This is the lower of two decks, 40 mm apart, that form the centre of a 17 kg spraying drone. 60 a year. Positions are in mm from its centre, nose at −y.

- Arm clamps, feet 12 × 44, on the four diagonals at radii 134 and 190. Each has an M3 screw 17.5 anticlockwise of the diagonal and an M4 screw 17.5 clockwise.
- Landing hoops: M3 at (±62, ±108) and (±62, ±132).
- Deck spacers: M3 at (±110, ±32) and (±24, ±138).
- Circuit board posts, 4.2 mm shank: (±21, ±50) and (±35, −7).
- Tank hangers, M4 from below: (±89, ±139). Lamp, M4: (0, −138).
- Lead grommets: 16 mm at (26, 102), 10 mm at (12, −136).
- Loads: each arm brings 625 N up at its outer clamp and 540 N down at its inner one, shared with the upper deck. In a landing the tank pulls down with 195 N, and the hoops push up with 125 N at each of their four mounts.
- Spray drift reaches it.

Arms, landing gear, tank and circuit board all meet at this plate, so accurate hole positions matter more than form. A flat sheet cut in one pass places them all from one setting, and the seats for pressed-in parts are then reamed. I use 2 mm 6061-T6, anodised against the spray.

The outline follows the loads. Four tips reach out along the diagonals to radius 199, 3 mm beyond the outer clamps, and are 52 mm wide for the 44 mm feet. Between them the sides draw in to 118 mm from the centre and the ends to 146 mm, which still leaves the hanger screws 7 mm from the edge. All corners are rounded at 8 mm, so no sharp notch starts a crack beside a clamp.

The clamp holes are 3.4 mm on one side and 4.5 mm on the other, which preserves the one-way fit. The hanger and lamp holes are 5.4 mm for pressed-in M4 nuts, because nobody can hold a loose nut once the deck is closed.

The part in FreeCAD (millimetres):

```python
"""Bottom plate."""

import FreeCAD as App
import Part
from FreeCAD import Vector

SIDES = (-1, 1)
CORNERS = [(i, j) for j in SIDES for i in SIDES]
M3_CLEAR = 3.4
M4_CLEAR = 4.5
PLATE_T = 2
DECK_END, DECK_WAIST, DECK_REACH, DECK_TIP, DECK_R = 146, 118, 199, 26, 8
DECK_END_HALF, DECK_WAIST_HALF = 104, 62
RIM_SPACERS = ((110, 32), (24, 138))  # they keep the deck from twisting between the arms
CLINCH_HOLE = {3: 4.2, 4: 5.4}
STANDOFF_D = 4.2
PUMP_GROMMET = ((26, 102), 16, 4)
LAMP_GROMMET = ((12, -136), 10, 2.5)
ARM_ANGLES = (225, 135, 45, 315)
CLAMP_R = (134, 190)
CLAMP_PITCH = 35
HOOP_Y = 120
SADDLE_PITCH = 24
SADDLE_X = 62
HANGER_X = 89
HANGER_SCREW_Y = 139
LAMP_Y = -138
BOARD_HOLES = [(21 * i, 50 * j) for i, j in CORNERS] + [(35 * i, -7) for i in SIDES]


def spun(point, angle):
    p = App.Rotation(Vector(0, 0, 1), angle).multVec(Vector(*point, 0))
    return p.x, p.y


SLIT_SCREWS, BACK_SCREWS = ([spun((r, s * CLAMP_PITCH / 2), a) for r in CLAMP_R for a in ARM_ANGLES] for s in (1, -1))
SADDLE_SCREWS = [(i * SADDLE_X, j * HOOP_Y + s * SADDLE_PITCH / 2) for i, j in CORNERS for s in SIDES]
RIM_SCREWS = [(i * x, j * y) for x, y in RIM_SPACERS for i, j in CORNERS]
SPACERS = SADDLE_SCREWS + RIM_SCREWS
CLINCH_NUTS = [(i * HANGER_X, j * HANGER_SCREW_Y) for i, j in CORNERS] + [(0, LAMP_Y)]


def deck_outline():
    quarter = [(DECK_WAIST, DECK_WAIST_HALF), spun((DECK_REACH, -DECK_TIP), 45), spun((DECK_REACH, DECK_TIP), 45), (DECK_END_HALF, DECK_END)]
    half = quarter + [(-x, y) for x, y in quarter[::-1]]
    points = [Vector(x, y, 0) for x, y in half + [(-x, -y) for x, y in half]]
    return Part.Face(Part.makePolygon(points + points[:1]))


def drills(points, diameter):
    return [Part.makeCylinder(diameter / 2, PLATE_T + 2, Vector(x, y, -1)) for x, y in points]


plate = deck_outline().extrude(Vector(0, 0, PLATE_T))
upright = [e for e in plate.Edges if abs(e.CenterOfMass.z - PLATE_T / 2) < 0.01]
plate = plate.makeFillet(DECK_R, upright)

holes = drills(SLIT_SCREWS + SPACERS, M3_CLEAR)
holes += drills(BACK_SCREWS, M4_CLEAR)
holes += drills(BOARD_HOLES, STANDOFF_D)
holes += drills(CLINCH_NUTS, CLINCH_HOLE[4])
for at, hole, _ in (PUMP_GROMMET, LAMP_GROMMET):
    holes += drills([at], hole)

result = plate.cut(holes)
Part.show(result)
```
